Braces on a tuba end on the bell's thin outer wall, 0.6 mm sheet, and this pad spreads their load over it. The wall is a cone that slopes 3.5° to its axis, and the same pad must suit two heights, where the outside radius is 59.5 mm and 69.2 mm. On the pad's outer face stands either a round foot 9.5 mm across or a block 14 mm long along the bell and 8 mm wide; the worst load is 90 N along the bell, acting 30 mm out from the wall, and 360 pads are needed a year.

The pad must follow two curvatures and resist being tipped along the bell. I cut it from 0.8 mm nickel silver sheet by laser and roll it to an inside radius of 64 mm, between the two walls. Over its 20 mm width it then departs from either wall by only 0.06 mm, which soft solder fills, so one part serves both heights.

The load tips it lengthwise, so the long side, 30 mm, lies along the bell. The moment is 90 × 30 = 2,700 N·mm. On a 30 × 20 mm pad with round ends, whose section modulus is about 2,050 mm³, that puts 1.3 MPa on the solder. The round ends leave no corner to start peeling or catch a sleeve. The outside is polished and silver plated with the body.

CAD program (FreeCAD, mm):

```python
"""Bell flange."""

import math

import FreeCAD as App
import Part
from FreeCAD import Vector

FLANGE_T = 0.8
FLANGES = {  # radius of the hollow, length, width, and the lean of the tube's wall
    "Receiver": (10, 22, 11, 0), "Loop": (10.5, 14, 13, 0), "Slide": (10.8, 22, 13, 0), "Valve": (12.3, 22, 13, 0), "Main": (13.8, 22, 14, 0),
    "Branch": (25.5, 30, 16, -1.3), "Bow": (45.5, 30, 18, 3), "Bell": (64, 30, 20, 3.5)}
ARC_STEPS = 32


def slot_wire(r, r_mid, length, width, height):
    """Slot on the cylinder r_mid, projected from the tube's axis to a plane at height above it."""

    def arc(side):
        points = []
        for i in range(ARC_STEPS + 1):
            a = side * math.pi * (i / ARC_STEPS - 0.5)
            x = side * ((length - width) / 2 + width / 2 * math.cos(a))
            y = side * width / 2 * math.sin(side * a)
            points.append(Vector(x, height * y / math.sqrt(r_mid**2 - y**2), height - r))
        curve = Part.BSplineCurve()
        curve.interpolate(Points=points, Parameters=[i / ARC_STEPS for i in range(ARC_STEPS + 1)])
        return curve.toShape(), points[0], points[-1]

    right, right_start, right_end = arc(1)
    left, left_start, left_end = arc(-1)
    return Part.Wire([
        right,
        Part.LineSegment(right_end, left_start).toShape(),
        left,
        Part.LineSegment(left_end, right_start).toShape(),
    ])


def layer(r, r_mid, length, width, r_in, r_out):
    """Part of the flange between two radii, with its walls square to the tube."""
    profile = Part.Face(Part.makePolygon([
        Vector(-length, r_in, -r),
        Vector(length, r_in, -r),
        Vector(length, r_out, -r),
        Vector(-length, r_out, -r),
        Vector(-length, r_in, -r),
    ]))
    pad = profile.revolve(Vector(0, 0, -r), Vector(1, 0, 0), 180)
    slot = Part.makeLoft(
        [slot_wire(r, r_mid, length, width, h) for h in (r_in / 2, r_out + 1)], True, True
    )
    return pad.common(slot)


def flange(r, length, width, t=FLANGE_T):
    r_mid = r + t / 2
    inner = layer(r, r_mid, length, width, r, r_mid)
    outer = layer(r, r_mid, length, width, r_mid, r + t)
    return inner.fuse((outer,), 1e-5).removeSplitter()


result = flange(*FLANGES["Bell"][:3])
Part.show(result)
```
